The side wall of a cutting bed rises well above the cross members that it is welded to. This part braces the wall at each inner cross member.

Measured from the member's top and the wall's inner face:

- The member is 100 mm wide and runs up to the wall. The wall stands 140 mm above it.
- The sheet walls of the slag tubs stand along both edges of the member, up to 120 mm above it. They are welded in before this part.
- Slats 6 mm thick, at 75 mm pitch, pass on both sides of the member's middle line, down to 30 mm above the member.
- A slat carrier crosses 355 mm in from the wall.
- People step on the bed's edge: 1.5 kN, 105 mm outside the wall.

480 are needed a year. They stay in the bed for good, under sparks and slag.

Two slats set the width. At 75 mm pitch and 6 mm thick they leave 69 mm between them, so a 60 mm section passes with 4.5 mm on each side. A 120 mm height reaches to within 20 mm of the wall's top, close to where the wall is pushed.

Stock box of 60 x 120 x 3 in S235, stood on edge, gives both sizes with one saw cut at each end. The length is 330 mm. That leaves 25 mm to the slat carrier and a long foot on the cross member.

A foot on the edge makes 1.5 kN x 105 mm = 158 N m. On roughly 31.5 cm³ this is about 5 MPa, so the thin 3 mm wall is enough. The part needs no holes or shaping, as it is welded to member and wall.

The tubs' walls leave a slot only 20 mm wide and 120 mm deep on each side, too narrow for a welding torch to reach the foot's long edges. So the part is welded across the inner end of its foot, and across its top at the wall. The top seam is pulled with 158 N m / 120 mm = 1.3 kN. The foot's seam holds as much, and 158 N m / 330 mm = 0.5 kN of lift. In 48 mm of 3 mm fillet that is under 15 MPa.

The part in CadQuery (millimetres):

```python
"""Bed stay."""

import cadquery as cq

STAY_W, STAY_H, STAY_WALL = 60, 120, 3  # EN 10219 hollow section, corner radius 2 x wall
STAY_LENGTH = 330


def hollow_section(w, h, wall, length):
    """Box tube along x, about its own middle."""
    bore = (
        cq.Workplane("YZ")
        .rect(w - 2 * wall, h - 2 * wall)
        .extrude(length / 2, both=True)
        .edges("|X")
        .fillet(wall)
    )
    return (
        cq.Workplane("YZ")
        .rect(w, h)
        .extrude(length / 2, both=True)
        .edges("|X")
        .fillet(2 * wall)
        .cut(bore)
    )


def make_bed_stay():
    return hollow_section(STAY_W, STAY_H, STAY_WALL, STAY_LENGTH)


result = make_bed_stay()
```
